A quadcopter needs a lower jaw for its arm clamp that also runs forward as the floor of the camera cage. Sizes in mm; x runs to the tail, y = 0 is the centre line.

- Arms rest on top, on axes from (-63, 0) at ±106° and (-21, 0) at ±47°, 14 and 13.2 wide at the clamp's end, 48 and 50 out.
- M3 arm screws enter from below at (-70.6, ±26.4), (-73.6, ±37.0), (-15.4, ±10.5), (5.9, ±28.9), (-63, 0) and (-18, 0).
- Cage posts, 6 in diameter with M3 threads: (-128, ±14), (-88, ±14).
- Camera uprights: tabs 5 x 2 along x at (-119, ±11) and (-100, ±11).
- Board screws on 30.5 (M3) and 20 (M2) squares about (-63, 0) bear on the plate above the arms; their heads must pass from below.
- Loads: 50 N down from a rear arm's root; 9 N down at x = -108.
- Used outdoors. Make 500 a year at low cost.

The loads are modest. Even if this plate alone carried the 9 N in the nose, the section at the rear cage posts would see 9 N x 20 mm = 180 N·mm on 27.6 mm of sheet, about 6 MPa at 2.5 mm thick. The 50 N from an arm root lands close to the hub screws. Phenolic laminate routed from 2.5 mm sheet does this cheaply.

Four lobes follow the arms' flanks. Between them the plate narrows to 22 mm, which saves weight and lets the two rear M3 board screws pass outside its edge. The front two need 6.2 mm holes, and the four M2 screws get 4.2 mm holes, so every board screw can be drawn without opening the clamp.

The slots for the uprights are 5.1 x 2.3 mm, which takes sheet 0.2 mm over its thickness. Their corner reliefs go into the long sides. A 12 mm hexagonal window lightens the camera floor.

The part in CadQuery (millimetres):

```python
"""Bottom plate."""

import math
import cadquery as cq

M3_HOLE = 3.2
M3_HEAD_HOLE, M2_HEAD_HOLE = 6.2, 4.2  # pass the heads of the buyer's screws
BOTTOM_T = 2.5
FRONT_HUB = -63
FRONT_HEADING = 106
REAR_HUB = -21
REAR_HEADING = 47
FRONT_HUB_SCREW, REAR_HUB_SCREW = 0, 3  # behind each hub, where the two roots back the screw's head and nut
FRONT_FLANK = [(24, 9, 40), (72, 5, 300)]  # along the arm, half width, corner radius
REAR_FLANK = [(20, 8, 40), (95, 4.5, 900)]
FRONT_BOLTS = [(27.5, 0), (38.5, 0)]  # along and across the arm
REAR_BOLTS = [(11.5, 3), (39.5, 0)]  # the inner hole lies 3 to one side of the arm's axis
FRONT_LOBE, REAR_LOBE = 48, 50  # how far the clamping plates cover each arm
NOSE_POST = (-128, 14)
CAGE_POST = (-88, 14)
STACK_M3, STACK_M2 = 30.5, 20
LOBE_R = 1.5
BOTTOM_NOSE = [(-123.5, 0, 0), (-123.5, 8, 3), (-131.5, 11, 3), (-131.5, 17, 3), (-84, 17, 4), (-79.5, 24, 6)]
BOTTOM_WAIST = [(-58, 18.5, 4), (-48.5, 11, 6), (-25, 11, 3)]
BOTTOM_TAIL = [(0, 11, 8), (0, 0, 0)]
FLOOR_WINDOW_X, FLOOR_WINDOW_AF = -112, 12
CELL_R = 1.1
TAB = 5
TAB_PLAY = 0.1
SLOT_RELIEF = 0.8
SHEET_OVER = 0.2  # the laminate is sold up to this much over its thickness, and the slots are wider by it
CAMERA_X, CAMERA_GAP, CAMERA_T, CAMERA_L = -109.5, 20, 2, 24
CAMERA_TABS = [(TAB - CAMERA_L) / 2, (CAMERA_L - TAB) / 2]  # along x, from the middle of each upright
SIDES = (-1, 1)


def along(origin, heading, u, v=0):
    """The point u along a heading from origin, and v to the left of it."""
    c, s = math.cos(math.radians(heading)), math.sin(math.radians(heading))
    return origin[0] + u * c - v * s, origin[1] + u * s + v * c


def pairs(*points):
    """Each point on both sides of the centre line."""
    return [(x, side * y) for x, y in points for side in SIDES]


def square(x, pitch):
    return pairs((x - pitch / 2, pitch / 2), (x + pitch / 2, pitch / 2))


def both_halves(half):
    return half + [(x, -y, r) for x, y, r in reversed(half) if y]


def profile(corners, thickness):
    """A plate through corners (x, y, radius)."""
    body = cq.Workplane("XY").polyline([c[:2] for c in corners]).close().extrude(thickness)
    for x, y, r in corners:
        if r:
            body = body.edges(cq.selectors.NearestToPointSelector((x, y, thickness / 2))).fillet(r)
    return body


def hexagon(across_flats, corner, thickness):
    return (
        cq.Workplane("XY")
        .polygon(6, 2 * across_flats / math.sqrt(3))
        .extrude(thickness)
        .edges("|Z")
        .fillet(corner)
    )


def half_width(flank, u):
    (u0, w0, _), (u1, w1, _) = flank
    return w0 + (w1 - w0) * (u - u0) / (u1 - u0)


def lobe(hub, heading, flank, length):
    """The two corners where a clamping plate ends on an arm, flush with its flanks."""
    return [(*along((hub, 0), heading, length, side * half_width(flank, length)), LOBE_R) for side in (1, -1)]


FRONT_CORNERS = lobe(FRONT_HUB, FRONT_HEADING, FRONT_FLANK, FRONT_LOBE)
REAR_CORNERS = lobe(REAR_HUB, REAR_HEADING, REAR_FLANK, REAR_LOBE)
CLAMP_BOLTS = [
    *pairs(*(along((FRONT_HUB, 0), FRONT_HEADING, *b) for b in FRONT_BOLTS)),
    *pairs(*(along((REAR_HUB, 0), REAR_HEADING, *b) for b in REAR_BOLTS)),
    (FRONT_HUB + FRONT_HUB_SCREW, 0),
    (REAR_HUB + REAR_HUB_SCREW, 0),
]
LONG_POSTS = pairs(NOSE_POST, CAGE_POST)


def tab_slot(thickness, depth):
    """A slot for a tab; the cutter's reliefs lie in its long sides, so that its ends are flat."""
    length, width = TAB + TAB_PLAY, thickness + SHEET_OVER + TAB_PLAY
    x, y, r = length / 2, width / 2, SLOT_RELIEF
    return (
        cq.Workplane("XY")
        .moveTo(-x, -y)
        .threePointArc((-x + r, -y - r), (-x + 2 * r, -y))
        .lineTo(x - 2 * r, -y)
        .threePointArc((x - r, -y - r), (x, -y))
        .lineTo(x, y)
        .threePointArc((x - r, y + r), (x - 2 * r, y))
        .lineTo(-x + 2 * r, y)
        .threePointArc((-x + r, y + r), (-x, y))
        .close()
        .extrude(depth)
    )


plate = profile(both_halves(BOTTOM_NOSE + FRONT_CORNERS + BOTTOM_WAIST + REAR_CORNERS + BOTTOM_TAIL), BOTTOM_T)
plate = (
    plate.pushPoints(CLAMP_BOLTS + LONG_POSTS)
    .circle(M3_HOLE / 2)
    .cutBlind(BOTTOM_T)
    .pushPoints(square(FRONT_HUB, STACK_M3)[:2])  # the rear stack screws clear its waist
    .circle(M3_HEAD_HOLE / 2)
    .cutBlind(BOTTOM_T)
    .pushPoints(square(FRONT_HUB, STACK_M2))
    .circle(M2_HEAD_HOLE / 2)
    .cutBlind(BOTTOM_T)
)

camera_slot = tab_slot(CAMERA_T, BOTTOM_T)
for x, y in pairs(*((CAMERA_X + u, (CAMERA_GAP + CAMERA_T) / 2) for u in CAMERA_TABS)):
    plate = plate.cut(camera_slot.translate((x, y, 0)))

plate = plate.cut(hexagon(FLOOR_WINDOW_AF, CELL_R, BOTTOM_T).translate((FLOOR_WINDOW_X, 0, 0)))

result = plate
```
